A machine hood has two equal windows, but only one holds an instrument, a snap-in vacuum switch. The other must be shut from inside against oil mist and fingers.

Positions are y (along the wall) and z (up), in the hood's own frame:

- Hood wall: 1.5 mm steel sheet.
- Windows: 31 x 31, centred at y = 13 (spare) and y = 54 (switch), both at z = 224.
- Switch: its body fills its window and goes 28 deep; spring barbs stand out 0.6 above and below the body, close behind the wall. They must stay free.
- The wall has 3.4 mm holes for M3 screws from outside, at (13, 245) and (96, 224). Nobody can hold a nut behind them once the hood is closed.
- Load: a pressed thumb.

Make 300 a year.

With no access behind the wall, the plate itself must carry the threads. That sets its thickness: 3 mm of DC01 gives an M3 screw six turns, and the two holes are tapped straight through. It is a flat laser-cut blank, coated like the hood.

The plate runs from y = −5.5 to 103 and is 53 mm high. It overlaps the spare window by 3 mm at its outer edge and by 11 mm above and below, which leaves 4 mm of metal over the upper screw.

One piece reaches both screws, so it has to pass the switch. A 35 x 35 opening around the switch's window leaves about 1.5 mm beyond the barbs, and they can spring out on the hood's own sheet as intended. Between the windows, 8 mm of the plate still laps the edge of the spare one.

The model, in build123d:

```python
"""Window blank. Lies behind both windows: it shuts the spare one and frames the vacuum switch, clear of its barbs."""

import math
from collections import namedtuple
from build123d import *

X, Y, Z = (1, 0, 0), (0, 1, 0), (0, 0, 1)
LEFT = (-1, 0, 0)
CUT = Mode.SUBTRACT
Screws = namedtuple("Screws", "kind d length way points")
BUTTON = "ISO7380"
PITCH = {3: 0.5, 4: 0.7, 5: 0.8, 6: 1, 8: 1.25, 10: 1.5}
THIN = 1.5
PROFILE_X = 140
PROFILE_W = 40
FRAME_OUT = PROFILE_X + PROFILE_W / 2
HOOD_IN = FRAME_OUT - THIN
WINDOW_YS, WINDOW_Z, WINDOW, BLANK_T = (13, 54), 224, 31, 3
BLANK_SCREWS = Screws(BUTTON, 3, 6, LEFT, [(FRAME_OUT, WINDOW_YS[0], WINDOW_Z + 21), (FRAME_OUT, WINDOW_YS[1] + 42, WINDOW_Z)])


def at(point, way=Z, side=None):
    """A place whose z points the given way, and whose x points to side."""
    return Plane(origin=point, x_dir=side or (Y if way[0] else X), z_dir=way).location


def outline(corners):
    """A face from corners (u, v) or (u, v, radius)."""
    ends = []
    for before, here, after in zip([corners[-1], *corners], corners, [*corners[1:], corners[0]]):
        p = Vector(*here[:2])
        a, b = (Vector(*before[:2]) - p).normalized(), (Vector(*after[:2]) - p).normalized()
        half, r = math.radians(a.get_angle(b)) / 2, here[2] if len(here) > 2 else 0
        ends.append((p + a * (r / math.tan(half)), p + (a + b).normalized() * (r / math.sin(half) - r), p + b * (r / math.tan(half))) if r else (p,))
    arcs = [Edge.make_three_point_arc(*e) for e in ends if len(e) > 1]
    lines = [Edge.make_line(a[-1], b[0]) for a, b in zip(ends, [*ends[1:], ends[0]]) if (a[-1] - b[0]).length > 1e-5]
    return Face(Wire(arcs + lines))


def oblong(us, vs, r=0):
    return [(us[0], vs[0], r), (us[1], vs[0], r), (us[1], vs[1], r), (us[0], vs[1], r)]


def about(size, middle=0):
    return (middle - size / 2, middle + size / 2)


def prism(axis, corners, span, mode=Mode.ADD):
    """Extrudes an outline along X (drawn in y, z), Y (in x, z) or Z (in x, y)."""
    plane = {X: Plane.YZ, Y: Plane.XZ, Z: Plane.XY}[axis]
    extrude(Pos(Vector(axis) * span[0]) * (plane * outline(corners)), span[1] - span[0], dir=axis, mode=mode)


def rounds(points, way, d, length, mode=Mode.ADD):
    with Locations(*(at(p, way) for p in points)):
        Cylinder(d / 2, length, align=(Align.CENTER, Align.CENTER, Align.MIN), mode=mode)


def holes(points, way, d, depth, lead_in=0):
    rounds(points, way, d, depth, CUT)
    if lead_in:
        with Locations(*(at(p, way) for p in points)):
            Cone(d / 2 + lead_in, d / 2, lead_in, align=(Align.CENTER, Align.CENTER, Align.MIN), mode=CUT)


def tapped(screws, past=None):
    """Tapped holes: blind, with room for the tap's lead, or open and running on past the tips."""
    pitch = PITCH[screws.d]
    holes(screws.points, screws.way, screws.d, screws.length + (2 * pitch if past is None else past))
    if past is None:
        holes(screws.points, screws.way, round(screws.d - pitch, 1), screws.length + 5 * pitch)


xs = (HOOD_IN - BLANK_T, HOOD_IN)
with BuildPart() as blank:
    prism(X, oblong((WINDOW_YS[0] - WINDOW / 2 - 3, BLANK_SCREWS.points[1][1] + 7), about(WINDOW + 22, WINDOW_Z), 3), xs)
    prism(X, oblong(about(WINDOW + 4, WINDOW_YS[1]), about(WINDOW + 4, WINDOW_Z), 1), xs, CUT)
    tapped(BLANK_SCREWS, past=0)

result = blank.part
```
